A magnet rotor that runs at 8,000 rpm and weighs about 0.4 kg needs a disc at each end from which metal can be drilled to balance it. The discs sit on a 14.02 mm steel shaft seat, against the ends of the iron core and its magnets, whose crowns reach 12.4 mm radius. A 16 mm collar on the shaft lies against the front disc's outer face. The rotor goes in through a 26 mm stator bore, and the discs turn just beyond its iron, inside end insulators 26.8 mm across, with up to 4 mm of length free at each end. They must not carry flux between the magnets' ends, and must stay tight at 125 °C. The yearly need is 20,000.

Steel would short the magnets' ends, so the disc has to be non-magnetic. Brass is that, is dense enough for small holes to count, and turns quickly from bar.

The outside is 24.8 mm, level with the magnet crowns, 0.6 mm clear of the stator bore as the rotor goes in, and 1 mm clear of the insulators in which it turns. With a bore near 14 mm this leaves a ring 5.4 mm wide to drill in, or 4.4 mm on the front disc, where the shaft's collar covers the inner 1 mm. At 3 mm thick, one hole 3 mm across and 2 mm deep takes out about 0.12 g. At 10 mm radius that corrects 1.2 g mm, about the whole residual allowed for a 0.4 kg rotor at grade G2.5.

Brass outgrows steel by about 0.013 mm on this bore up to 125 °C. I therefore bore it to 13.98 mm, for 0.04 mm of interference, and some 0.027 mm remains when hot. The edges have 0.3 mm chamfers, which also start the press fit.

The part in CadQuery (millimetres):

```python
"""Balance plate."""

import cadquery as cq

EDGE_BREAK = 0.3
PRESS = 0.02
BALANCE_PRESS = 0.04
STATOR_BORE = 26
AIR_GAP = 0.4
BAND_T = 0.2
ROTOR_D = STATOR_BORE - 2 * AIR_GAP
MAGNET_R = ROTOR_D / 2 - BAND_T
BALANCE_T = 3
CORE_SEAT_D = 14
BALANCE_BORE = CORE_SEAT_D + PRESS - BALANCE_PRESS

result = (
    cq.Workplane("XY")
    .circle(MAGNET_R)
    .circle(BALANCE_BORE / 2)
    .extrude(BALANCE_T)
    .edges("%CIRCLE")
    .chamfer(EDGE_BREAK)
)
```
